Below the body of a drone hangs a ring that carries a dropped load. Four of these parts, together with four round posts, join the ring to the body. They also back up a thin round liner that stands on the ring, inside their circle.

Heights count from the ring's upper face, radii from the ring's centre.

- Body plate: underside at 225 mm.
- Both plate and ring have a 5.5 mm hole at radius 147 mm.
- Liner: outside radius 137 mm; the part should lie against it.
- Guide strips inside the liner are fixed from outside by M3 screws at heights of 48.5 and 176.5 mm, which pass radially through this part.
- Outer limit: the ring's edge at radius 168 mm.
- Estimated worst load at an end: 120 N along the part and 9 N m of bending.
- Outdoor use; 480 a year.

A flat bar does this job with saw cuts and drilled holes. I use 6061, 20 mm deep radially and 10 mm wide, cut to 225 mm. Centred on radius 147, its inner face just meets the liner at 137.

Each end has an M5 thread 12 mm deep for a screw through the plate or the ring. Two 3.4 mm holes run through the 20 mm depth for the guide strips' screws.

Six 7 mm cross holes at 32 mm pitch take out about 6 g. They are placed so that each guide screw passes midway between two of them.

If the 9 N m acts in the weak direction, the section at a cross hole is 13 x 10 mm with a modulus of 217 mm3. That gives 41 MPa, far below the metal's yield of about 240.

The model, in CadQuery:

```python
"""Upright. z = 0 on the ring's upper face; x runs radially outward, with 0 at radius 147."""

import cadquery as cq

PITCH = {2.5: 0.45, 3: 0.5, 4: 0.7, 5: 0.8, 6: 1}
CORE = {2.5: 2.05, 3: 2.5, 4: 3.3, 5: 4.2, 6: 5}
CLEAR = {2.5: 2.9, 3: 3.4, 4: 4.5, 5: 5.5, 6: 6.6}
RUN_OUT = 3  # pitches of drilled hole under a blind thread
PLATE_T, BOX_H = 3, 54
DECK_Z = BOX_H / 2 + PLATE_T
RING_Z = -255
CAGE_L = -DECK_Z - RING_Z
UPRIGHT = (20, 10)
UPRIGHT_HOLES = 6
UPRIGHT_HOLE_D = 7
UPRIGHT_PITCH = 32
POST_THREAD = 12
GUIDE_SCREW_Z = (48.5, 176.5, 335)


def tapped(d, depth):
    """Sizes for cboreHole: the core hole, with the thread as its counterbore."""
    return CORE[d], d, depth, depth + RUN_OUT * PITCH[d]


UPRIGHT_HOLE_Z = [CAGE_L / 2 + (k - (UPRIGHT_HOLES - 1) / 2) * UPRIGHT_PITCH for k in range(UPRIGHT_HOLES)]

upright = (
    cq.Workplane("XY")
    .box(*UPRIGHT, CAGE_L, centered=(True, True, False))
    .copyWorkplane(cq.Workplane("XZ", origin=(0, -UPRIGHT[1] / 2, 0)))
    .pushPoints([(0, z) for z in UPRIGHT_HOLE_Z])
    .hole(UPRIGHT_HOLE_D, UPRIGHT[1])
    .copyWorkplane(cq.Workplane("XY", origin=(0, 0, CAGE_L)))
    .pushPoints([(0, 0)])
    .cboreHole(*tapped(5, POST_THREAD))
    .copyWorkplane(cq.Workplane("YX"))
    .pushPoints([(0, 0)])
    .cboreHole(*tapped(5, POST_THREAD))
    .copyWorkplane(cq.Workplane("YZ", origin=(UPRIGHT[0] / 2, 0, 0)))
    .pushPoints([(0, z) for z in GUIDE_SCREW_Z if z < CAGE_L])
    .hole(CLEAR[3], UPRIGHT[0])
)

result = upright
```
